Design the first bone of a prosthetic thumb. Datum: the knuckle centre, z to the tip, y to the palm.

- Knuckle: it slides round a track 10.6 mm wide, outer radius 15.2. Rails overhang 1 mm on each side, underside at radius 14. A trip tooth on the track, 4 mm wide and up to radius 15.9, lifts the ratchet's lever at full flexion.
- Tip joint at z 36.5: a fork with a 12.4 mm gap on a 3.96 mm axle. Round the axle goes a return spring, 9.5 mm across, of 0.8 mm wire.
- Ratchet lever on a 2 × 8 mm dowel at y −3.8, z 22.3. Its pawl meets the track's teeth at radius 14.4. It is 4.2 mm wide, with an 8.2 mm plate below and a 9.6 × 6.8 mm oval button at z 28.3, and lifts 10.5°. A 2 mm ball with a 1.9 mm spring latches it, on a wing under the button that reaches out to x −4.4. A 1 mm reset pin crosses the lever at y 3.9, z 23.05, and is pressed in from the +x side once the lever is in place.
- A 1.5 mm link runs through to the fork's palm side.
- A rubber band covers the lever's pin.

Load: 667 N at z 17, straightening the thumb. Width limit 20 mm. Sweat and washing; 300 a year.

The load reaches the track through small hooks, and the ratchet through one dowel: 667 × 17 = 11,300 N mm. The pawl pushes in line with its dowel, and that line passes 12 mm from the knuckle centre: 11,300 / 12 = 940 N at the teeth and on the dowel. I estimate up to 370 MPa in the hooks, to be proved by test. So this is 420 stainless, milled and hardened to 48 HRC.

Each hook is 2 mm thick. Its lip is curved to radius 13.95, so it bears along its whole length with 0.05 mm of play.

Solid steel would be heavy, so pockets hollow the foot, the back under the lever and the head. The lever lies flush in the back. Its dowel slips into a 2.05 mm hole, spot-faced below the band's groove, and is bonded. The latch's bore points at the lever's pivot and passes beside the axle, closed by an M2.5 set screw.

The head is 12.1 mm wide. A sleeve of 3.1 mm radius stays inside the coil, to carry the axle there. Its 4 mm bore is ground after hardening.

The part in CadQuery (millimetres):

```python
"""Proximal segment."""

import cadquery as cq
from math import acos, asin, atan2, cos, degrees, dist, hypot, radians, sin, sqrt, tan

FLEXION = 39
TIP_ANGLE = 39
GUIDE_PLAY = 0.05
T_CUTTER_R = 3
TRACK_R = 15.2
TRACK_HALF = 5.3
REBATE_R = 14
REBATE_X = 4.3
STOP_BEHIND = 0.6
TOOTH_PITCH = 6.5
THUMB_LOCKS = 11
TRIP_R = 15.9
TRIP_TRAVEL = 4.5
STRAIGHT = FLEXION - 5 * TOOTH_PITCH  # the first lock, far enough from the link's dead centre for the return spring to reach it
BACK_STOP, FULL_FLEXION = STRAIGHT - STOP_BEHIND, STRAIGHT + TOOTH_PITCH * (THUMB_LOCKS - 1)
PROXIMAL_L = 36.5
HEAD_R = 5.7
HEAD_HALF = 6.05
PROXIMAL = [  # z, half width, back, palm, squareness of back and palm
    (9, 7.9, -10.2, 8.8, 4.4, 4), (13, 7.7, -9.1, 8.4, 3.8, 4), (17, 7.2, -7.8, 8, 2.8, 3.8), (21, 6.8, -7.1, 8, 2.4, 3.6), (25, 6.9, -7.1, 8, 2.4, 3.5),
    (29, 7.2, -6.6, 7.8, 2.6, 3.3), (33, 7.3, -5.9, 7.4, 3.8, 3.2), (37, 7.3, -5.4, 7, 6, 3.5)]
FOOT_R, FOOT_ENDS, HOOK_RUN = 12.7, (-31, 28), 2.8
HOOK_R, HOOK_BEVEL = 11.9, (6.2, 4)  # the hooks are thicker than the cheeks' edge: a bevel from this x, and over so many degrees at each end
HOOKS = ((-22.5, 8.5), (19, 9))  # middle and half length, in degrees, of the hooks under the track's rails
HOOK_LIP, HOOK_ROOF = REBATE_R - GUIDE_PLAY, TRACK_R + GUIDE_PLAY  # each lip is curved like the rail, and bears along its whole length; the roof over it is flat
ROOM_HALF, ROOM_FLOOR, ROOM_END = 2.25, 6, 28.6
LINK_WAY, CLEVIS_WAY, CLEVIS_NOOK = (1.1, 2.9), (2.65, 26.4, 32.6), (0.6, 30.8)  # half width and floor; half width and two z; floor and top of its deep end
FOOT_HOLLOW, PLATE_HOLLOW, BUTTON_HOLLOW = (5.2, -1.7, 2.6, 25.2), (4.2, 16.4, 20, 5.6), (4.5, 26.3, 29.4, 3.7)  # the segment is semi-hollow: half width, two sides and floor of each pocket
HEAD_HOLLOW, HEAD_WEB = (3.95, 1.7, 220, 390), -2.1  # a curved slot behind the far cheek of the fork: radius, width and two angles; the x of its floor
LEVER_PIVOT = (-3.8, 22.3)
LEVER_HALF = 2.1
PLATE_HALF = 4.1
PLATE_Z = (13.7, 20.6)
PLATE_UNDER = -5.5
LEVER_SEAM = 0.15
LEVER_SWING = 0.5
BUTTON_Z, BUTTON_HALF, BUTTON_LONG, BUTTON_FLOOR = 28.3, 4.8, 3.4, -3.3
DIP_R, DIP_AT = 5, (-10.3, 32)  # the finger's dip above the button: a ball's radius, y and z
DIMPLE_ANGLE, DIMPLE_D, DIMPLE_DEPTH = 41, 0.5, 0.15  # three rows on the back of the head, at the tip joint
RIDGE_R = 7
RIDGE_OVER = 7
RIDGE_FLANK = 45
LATCH_LEAN, LATCH_X, LATCH_BALL, LATCH_BORE, LATCH_L, LATCH_MOUTH = 31, -4.1, 2, 2.05, 4.6, 19  # its bore points at the lever's pivot and passes beside the axle
WING_ROOM = (-4.6, 26.4, 29.4, 0.5)
RESET_AT = (3.9, 23.05)
RESET_WAY = 1.3
BAND_LOW, BAND_HIGH = [(-10, 21.9), (-2.5, 19.6), (10, 17)], [(-10, 24.8), (-3, 23.9), (3, 25), (6.5, 27), (10, 27.3)]
BAND_SUNK = 0.5
LINK_ROOT = (13.1, 2.75)
LINK_ARM = (8.5, 63)
CHEEK_R = 5.9
HEEL_Y = 5.3
BELLY_Y = 7.2
AXLE_D = 4
ARBOR_R = 3.1
LEAD_IN = 0.3
LEVER_PIN_D = 2
DOWEL_PLAY = 0.05
LEVER_PIN_FACE, LEVER_PIN_SPOT, DOWEL_LEAD = 4.1, 3, 0.2  # a spot face under the band, at each end of the lever's pin
COIL_R = 4.35
COIL_WIRE = 0.8
COIL_PITCH = 0.81
COIL_X = -0.75
COIL_START = 230
COIL_END = -50
COIL_TURNS = 7
COIL_LEGS = (3, 6.8)
COIL_SLOT = (2.1, -4.4, 1, 3.4, -1.2)  # for its free leg: width beside the leg; y and height over the hinge on the back, and the same on the palm side, where it clears the leg at full flexion
COIL_NOTCH_W, COIL_NOTCH_FROM = 2.6, 31  # for the return spring's fixed leg, which bears at its tip; it begins so many degrees past the coil's start


def polar(r, angle):
    return r * sin(radians(angle)), r * cos(radians(angle))


def step(point, length, angle):
    return point[0] + polar(length, angle)[0], point[1] + polar(length, angle)[1]


def link_pins(flexion):
    """The link's pins in the proximal segment's y and z, and the angle of the arm from the tip hinge to the upper one."""
    root = polar(LINK_ROOT[0], LINK_ROOT[1] - flexion)
    reach, arm = hypot(root[0], root[1] - PROXIMAL_L), LINK_ARM[0]
    angle = degrees(atan2(root[0], root[1] - PROXIMAL_L)) % 360 - degrees(acos((reach**2 + arm**2 - LINK_L**2) / (2 * reach * arm)))
    return root, step((0, PROXIMAL_L), arm, angle), angle


LINK_L = dist(step((0, PROXIMAL_L), LINK_ARM[0], LINK_ARM[1] + TIP_ANGLE), polar(LINK_ROOT[0], LINK_ROOT[1] - FLEXION))
TIP_RANGE = [link_pins(f)[2] - LINK_ARM[1] for f in (BACK_STOP, FULL_FLEXION + TRIP_TRAVEL)]
DIMPLES = [(k - 5, y, sqrt(HEAD_R**2 - y**2)) for y in (-0.9, 0, 0.9) for k in range(8)]
COIL_SWEEP = 360 * COIL_TURNS + (COIL_END + TIP_ANGLE - COIL_START) % 360
COIL_LEG_X = COIL_X + COIL_PITCH * COIL_SWEEP / 360
COIL_BED_X, COIL_BED_R = COIL_X - COIL_WIRE / 2 - 0.05, COIL_R + 0.65
COIL_NOTCH = (step((0, PROXIMAL_L), ARBOR_R + COIL_NOTCH_W / 2 + 0.05, COIL_START - COIL_NOTCH_FROM),
              step(step((0, PROXIMAL_L), COIL_R + (COIL_WIRE - COIL_NOTCH_W) / 2, COIL_START), COIL_LEGS[0], COIL_START - 90))
BALL_AT = RIDGE_R * cos(radians(RIDGE_OVER)) + (LATCH_BALL / 2 - RIDGE_R * sin(radians(RIDGE_OVER)) * sin(radians(RIDGE_FLANK))) / cos(radians(RIDGE_FLANK))  # from the lever's pivot
LATCH_SEAT = BALL_AT + LATCH_BALL / 2 + LATCH_L  # the tip of the set screw
DRILL_POINT = tan(radians(31))  # height of a 118 degree point, for each unit of radius


def outline(*points):
    """A polygon."""
    return cq.Sketch().polygon([*points, points[0]])


def across(sketch, x0, x1):
    """A side view (y, z), extruded from x0 to x1."""
    return cq.Workplane("YZ", origin=(x0, 0, 0)).placeSketch(sketch).extrude(x1 - x0)


def along(sketch, y0, y1):
    """A front view (x, z), extruded from y0 to y1."""
    return cq.Workplane("XZ", origin=(0, y0, 0)).placeSketch(sketch).extrude(y0 - y1)


def block(x0, x1, y0, y1, z0, z1):
    return cq.Workplane().box(x1 - x0, y1 - y0, z1 - z0, centered=False).translate((x0, y0, z0))


def disc(centre, radius):
    return cq.Sketch().push([centre]).circle(radius).reset()


def pocket(x0, x1, y0, y1, radius):
    """A rectangle with a cutter's corners."""
    return cq.Sketch().push([((x0 + x1) / 2, (y0 + y1) / 2)]).rect(x1 - x0, y1 - y0).reset().vertices().fillet(radius).reset()


def upright(sketch, z0, z1):
    """A plan (x, y), extruded from z0 to z1."""
    return cq.Workplane("XY", origin=(0, 0, z0)).placeSketch(sketch).extrude(z1 - z0)


def turned(*profile):
    """A solid of revolution about z, from corners (r, z)."""
    return cq.Workplane("XZ").polyline(profile).close().revolve(360, (0, 0, 0), (0, 1, 0))


def bore(d, half, lead=LEAD_IN):
    """A hole along z between faces at -half and half, with a lead-in at each."""
    r, mouth = d / 2, d / 2 + lead
    return turned((0, -half - 0.5), (mouth + 0.5, -half - 0.5), (r, lead - half), (r, half - lead), (mouth + 0.5, half + 0.5), (0, half + 0.5))


def drilled(d, depth):
    """A blind hole, down from z = 0 and open above it, with the drill's point."""
    return turned((0, 2), (d / 2, 2), (d / 2, -depth), (0, -depth - d / 2 * DRILL_POINT))


def segment(rows, grow=0.0):
    """The smooth outside of a thumb segment, through rounded-square sections."""
    wires = []
    for z, half, back, palm, square_back, square_palm in rows:
        points = []
        for k in range(32):
            x, y = polar(1, -k * 360 / 32)
            n = square_palm if y > 0 else square_back
            r = (abs(x) ** n + abs(y) ** n) ** (-1 / n)
            points.append(cq.Vector(r * x * (half + grow), (back + palm) / 2 + r * y * ((palm - back) / 2 + grow), z))
        wires.append(cq.Wire.assembleEdges([cq.Edge.makeSpline(points, periodic=True, parameters=list(range(33)))]))
    return cq.Workplane(obj=cq.Solid.makeLoft(wires))


def band_zone():
    return (
        cq.Workplane("YZ", origin=(-10, 0, 0))
        .spline(BAND_LOW)
        .lineTo(*BAND_HIGH[-1])
        .spline(BAND_HIGH[::-1])
        .close()
        .extrude(20)
    )


def t_slot(half, start, end, z0, z1):
    """What a T-slot cutter sweeps between two walls at x = -half and half, going from y = start to end."""
    return upright(pocket(-half, half, min(start, end) - T_CUTTER_R, max(start, end) + T_CUTTER_R, T_CUTTER_R), z0, z1)


def lever_outline(grow=0.0, swing=0.0):
    """Plate, neck and button of the release lever, seen from the back; swing is the room that their upper edges need."""
    half, top = PLATE_HALF + grow, PLATE_Z[1] + grow + swing
    neck, r = LEVER_HALF + grow, 0.65
    a, b = BUTTON_HALF + grow + swing / 6, BUTTON_LONG + grow + swing / 2
    # where the neck's upper fillets touch the button's ellipse
    t = 0.0
    for _ in range(40):
        t = asin((neck + r) / (a + r * b / hypot(b * sin(t), a * cos(t))))
    touch_x, touch_z = a * sin(t), BUTTON_Z + swing / 2 - b * cos(t)
    neck_end = touch_z - r * a * cos(t) / hypot(b * sin(t), a * cos(t))
    first = degrees(t) - 90
    wire = (
        cq.Workplane()
        .moveTo(-half, 8)
        .lineTo(half, 8)
        .lineTo(half, top - 1.1)
        .lineTo(half - 1.1, top)
        .lineTo(neck + r, top)
        .tangentArcPoint((neck, top + r), relative=False)
        .lineTo(neck, neck_end)
        .tangentArcPoint((touch_x, touch_z), relative=False)
        .ellipseArc(a, b, first, 0)
        .ellipseArc(a, b, 0, 180 - first)
        .tangentArcPoint((-neck, neck_end), relative=False)
        .lineTo(-neck, top + r)
        .tangentArcPoint((-neck - r, top), relative=False)
        .lineTo(1.1 - half, top)
        .lineTo(-half, top - 1.1)
        .close()
        .val()
    )
    return cq.Sketch().face(wire)


def placed(tool, place):
    return cq.Workplane(obj=tool.val().moved(place))


def fork_at(angle):
    """The place of the distal segment in the proximal one."""
    return cq.Location(cq.Vector(0, 0, PROXIMAL_L), cq.Vector(1, 0, 0), -angle)


def tilt(angle):
    """A turn about the knuckle's axis, from z toward y."""
    return cq.Location(cq.Vector(0, 0, 0), cq.Vector(1, 0, 0), -angle)


def facing(y, z, turn=90):
    """A place on the segment's middle plane, with its z across the segment."""
    return cq.Location(cq.Vector(0, y, z), cq.Vector(0, 1, 0), turn)


LATCH = cq.Location(cq.Vector(LATCH_X, *LEVER_PIVOT), cq.Vector(1, 0, 0), -LATCH_LEAN)  # z from the lever's pivot along the latch's bore

hinge, side = (0, PROXIMAL_L), TRACK_HALF + 0.1
back, front = ([polar(HOOK_R, end + way * HOOK_BEVEL[1]), polar(FOOT_R, end), polar(22, end)] for end, way in zip(FOOT_ENDS, (1, -1)))
side_view = (
    cq.Workplane("YZ", origin=(-10, 0, 0))
    .polyline([*back, (-12, PROXIMAL_L), (HEAD_R, PROXIMAL_L), (HEAD_R, 31), (12, 31), *front[::-1]])
    .threePointArc((0, HOOK_R), back[0])
    .close()
    .extrude(20)
)
proximal = segment(PROXIMAL).intersect(side_view).union(across(disc(hinge, HEAD_R), -HEAD_HALF, HEAD_HALF))

# the distal segment's belly stops here at full flexion
proximal = proximal.cut(placed(block(-9, 9, 0, BELLY_Y, HEAD_R - 0.05, 20), fork_at(TIP_RANGE[1])))
for x0, x1 in ((HEAD_HALF, 9), (-9, -HEAD_HALF)):
    proximal = proximal.cut(placed(block(x0, x1, 0, HEEL_Y + 0.25, 0, 20), fork_at(TIP_RANGE[1])))

scoop = turned((0, HEAD_HALF), (CHEEK_R + 0.3, HEAD_HALF), (CHEEK_R + 2.3, HEAD_HALF + 2), (0, HEAD_HALF + 2))  # scoop for the fork
bevel = turned((0, HOOK_BEVEL[0]), (HOOK_R - 0.02, HOOK_BEVEL[0]), (FOOT_R - 0.02, HOOK_BEVEL[0] + FOOT_R - HOOK_R), (FOOT_R - 0.02, 9), (0, 9))
for turn in (90, -90):
    proximal = proximal.cut(placed(scoop, facing(*hinge, turn))).cut(placed(bevel, facing(0, 0, turn)))
for sign in (1, -1):
    proximal = proximal.cut(along(outline((sign * 7.4, 9), (sign * 6.9, 21), (sign * 10, 21), (sign * 10, 9)), -12, 12))  # side facet
proximal = proximal.cut(band_zone().cut(segment(PROXIMAL, -BAND_SUNK)))

# guide on the track
rebate = (
    cq.Workplane("YZ", origin=(-REBATE_X - 0.1, 0, 0))
    .moveTo(*polar(10, -50))
    .threePointArc((0, 10), polar(10, 50))
    .lineTo(*polar(REBATE_R + 0.5, 50))
    .threePointArc((0, REBATE_R + 0.5), polar(REBATE_R + 0.5, -50))
    .close()
    .extrude(2 * (REBATE_X + 0.1))
)
proximal = proximal.cut(rebate).cut(upright(pocket(-side, side, -3.6, 2.6, 0.76), 9, TRACK_R + 0.6))
for angle, _ in HOOKS:
    way = angle / abs(angle)
    hook_way = t_slot(side, -HOOK_RUN * way, 6 * way, HOOK_LIP - 0.5, HOOK_ROOF).cut(across(disc((0, 0), HOOK_LIP), -9, 9))
    proximal = proximal.cut(placed(hook_way, tilt(angle)))
proximal = proximal.cut(placed(block(-ROOM_HALF, ROOM_HALF, -3, 9, 12, TRIP_R + 0.2), tilt(HOOKS[1][0])))  # way for the trip tooth

# room for lever and link
lever = lever_outline(LEVER_SEAM, LEVER_SWING)
half, low, high = CLEVIS_WAY
proximal = (
    proximal
    .cut(along(lever, -12, PLATE_UNDER + 0.2))
    .cut(along(lever, -12, BUTTON_FLOOR).intersect(block(-9, 9, -13, 0, 23, 40)))
    .cut(along(pocket(-ROOM_HALF, ROOM_HALF, 8, ROOM_END, 1.26), -12, ROOM_FLOOR))
    .cut(along(pocket(WING_ROOM[0], ROOM_HALF + 0.4, *WING_ROOM[1:3], 0.76), -12, WING_ROOM[3]))
    .cut(along(pocket(-half, half, low, high, 0.76), LINK_WAY[1], 12))
    .cut(along(pocket(-LINK_WAY[0], LINK_WAY[0], low + 2, 50, 0.76), LINK_WAY[1], 12))
    .cut(along(pocket(-half, half, low, CLEVIS_NOOK[1], 0.76), CLEVIS_NOOK[0], 12))
)
seat, spot = (LEVER_PIN_D + DOWEL_PLAY) / 2, LEVER_PIN_SPOT / 2
mouth = [(seat, LEVER_PIN_FACE - DOWEL_LEAD), (seat + DOWEL_LEAD, LEVER_PIN_FACE), (spot, LEVER_PIN_FACE), (spot, 9), (0, 9)]
proximal = proximal.cut(placed(turned(*[(r, -z) for r, z in mouth[::-1]], *mouth), facing(*LEVER_PIVOT)))

# hollows
radius, width, start, end = HEAD_HOLLOW
inner, outer, middle = radius - width / 2, radius + width / 2, (start + end) / 2
curved_slot = (
    cq.Workplane("YZ", origin=(-9, 0, 0))
    .moveTo(*step(hinge, inner, start))
    .threePointArc(step(hinge, inner, middle), step(hinge, inner, end))
    .threePointArc(step(step(hinge, radius, end), width / 2, end + 90), step(hinge, outer, end))
    .threePointArc(step(hinge, outer, middle), step(hinge, outer, start))
    .threePointArc(step(step(hinge, radius, start), width / 2, start - 90), step(hinge, inner, start))
    .close()
    .extrude(HEAD_WEB + 9)
)
proximal = (
    proximal
    .cut(upright(pocket(-FOOT_HOLLOW[0], *FOOT_HOLLOW[:3], 1.52), TRACK_R, FOOT_HOLLOW[3]))
    .cut(along(pocket(-PLATE_HOLLOW[0], *PLATE_HOLLOW[:3], 1.52), -12, PLATE_HOLLOW[3]))
    .cut(along(pocket(-ROOM_HALF, *BUTTON_HOLLOW[:3], 1.52), -12, BUTTON_HOLLOW[3]))
    .cut(curved_slot)
    .cut(across(disc(RESET_AT, RESET_WAY / 2), 0, 9))
)
latch_mouth = LATCH * cq.Location(cq.Vector(0, 0, LATCH_MOUTH))
proximal = proximal.cut(placed(drilled(LATCH_BORE, LATCH_MOUTH - RIDGE_R), latch_mouth))
proximal = proximal.cut(placed(upright(disc((0, 0), 2.5 / 2), LATCH_SEAT - LATCH_MOUTH - 0.7, 2), latch_mouth))  # M2.5

# bed of the return spring, with a notch for its fixed leg and a slot for the other
(y0, z0), (y1, z1) = COIL_NOTCH
notch = (
    cq.Workplane("YZ", origin=(COIL_BED_X, 0, 0))
    .pushPoints([((y0 + y1) / 2, (z0 + z1) / 2)])
    .slot2D(dist(*COIL_NOTCH) + COIL_NOTCH_W, COIL_NOTCH_W, degrees(atan2(z1 - z0, y1 - y0)))
    .extrude(9 - COIL_BED_X)
)
beside, back_y, back_z, palm_y, palm_z = COIL_SLOT
coil_bed = (
    across(disc(hinge, COIL_BED_R), COIL_BED_X, 9)
    .union(notch)
    .union(upright(pocket(COIL_LEG_X - beside, COIL_LEG_X + 0.55, back_y, 9, 0.8), PROXIMAL_L + back_z, 45))
    .union(block(COIL_LEG_X, 9, 0.6, 9, PROXIMAL_L + back_z, 45))
    .union(along(pocket(COIL_LEG_X - beside, 9, PROXIMAL_L + palm_z, 45, 0.8), palm_y, 9))
    .cut(across(disc(hinge, ARBOR_R), -9, 10))  # the arbor carries the axle inside the coil
)
proximal = proximal.cut(coil_bed).cut(placed(bore(AXLE_D, HEAD_HALF), facing(*hinge)))

proximal = proximal.cut(cq.Workplane("XY", origin=(0, *DIP_AT)).sphere(DIP_R))
dimple = drilled(DIMPLE_D, DIMPLE_DEPTH).val()
dimples = [dimple.moved(fork_at(-DIMPLE_ANGLE) * cq.Location(cq.Vector(*spot))) for spot in DIMPLES]
proximal = proximal.cut(cq.Workplane(obj=cq.Compound.makeCompound(dimples)))

result = proximal
```
